- Seats a docking camera behind a window in a vehicle's end cover, so that knocks miss the lens.
- Cover: 1.5 mm painted sheet steel, with a window 72 wide and 40 high, its corners rounded to 4.
- Camera: M22 x 1 barrel, held by a nut from behind; its bezel is 30 in diameter and stands 8 in front of its seat.
- The bezel must lie at least 5 behind the cover's outer face, central in the window.
- No gap wider than 0.5 may show the inside of the vehicle from straight ahead.
- The load is the 45 g camera and the torque of its nut.
- 200 a year, painted with the cover.

A shallow box behind the window does this, in 1.5 mm DC01 like the cover, so the two can be tacked together and painted as one.

Its floor lies 14 behind the cover's outer face, which puts the bezel 6 behind it. The walls stop at the cover's back face, where the tacks go. They stand 1 mm outside the window's edge all round, so a small error in placing never shows a wall's edge in the opening.

The floor has one 22.3 hole at its centre for the barrel.

The blank is laser-cut and takes four bends. Each wall stops short of the corners, so the bends do not run into each other and need no corner welds. Those small openings lie behind the window's round corners, where about 0.1 mm of each shows from the front. A drawn pan would close them, but 200 a year do not pay for the tool.

The model, in build123d:

```python
"""Camera pan."""

from functools import cache
from build123d import *

COVER_T = 1.5
PAN_DEPTH = 14
PANEL_HOLE = 22.3
CAMERA_W = 72
CAMERA_H = 40
LOW = (Align.CENTER, Align.CENTER, Align.MIN)


def round_at(points, d, z0, z1, mode=Mode.ADD):
    with Locations(*[(x, y, z0) for x, y in points]):
        Cylinder(d / 2, z1 - z0, align=LOW, mode=mode)


def bore(d, z0, z1, points=((0, 0),)):
    round_at(points, d, z0, z1, Mode.SUBTRACT)


def block(x0, x1, y0, y1, z0, z1, mode=Mode.ADD):
    with Locations(((x0 + x1) / 2, (y0 + y1) / 2, (z0 + z1) / 2)):
        Box(abs(x1 - x0), abs(y1 - y0), abs(z1 - z0), mode=mode)


def angle_section(a, b, t, r):
    """A bent strip's section: outer corner at the origin, legs a along x and b along y, inner radius r."""
    with BuildSketch() as sketch:
        Polygon((0, 0), (a, 0), (a, t), (t, t), (t, b), (0, b), align=None)
        fillet(sketch.vertices().sort_by_distance((t, t, 0))[0], r)
        fillet(sketch.vertices().sort_by_distance((0, 0, 0))[0], r + t)
    return sketch.sketch


def flange(corner, leg_a, leg_b, section, length):
    """A length of that section, centred on corner, with its legs along the two directions."""
    normal = Vector(leg_a).cross(Vector(leg_b))
    plane = Plane(Vector(corner) - normal * (length / 2), x_dir=leg_a, z_dir=normal)
    extrude(plane * section, amount=length, dir=normal)


def pan(w, h):
    """A shallow tray behind a window of that size; its floor's face is z = 0."""
    t = COVER_T
    x, y, section = w / 2 + 1 + t, h / 2 + 1 + t, angle_section(4 * t, PAN_DEPTH, t, t)
    block(2.5 * t - x, x - 2.5 * t, 2.5 * t - y, y - 2.5 * t, -t, 0)
    for s in (-1, 1):
        flange((s * x, 0, -t), (-s, 0, 0), (0, 0, 1), section, 2 * y - 5 * t)
        flange((0, s * y, -t), (0, -s, 0), (0, 0, 1), section, 2 * x - 5 * t)


@cache
def make_camera_pan():
    with BuildPart() as panel:
        pan(CAMERA_W, CAMERA_H)
        bore(PANEL_HOLE, -COVER_T, 0)
    return panel.part


result = make_camera_pan()
```
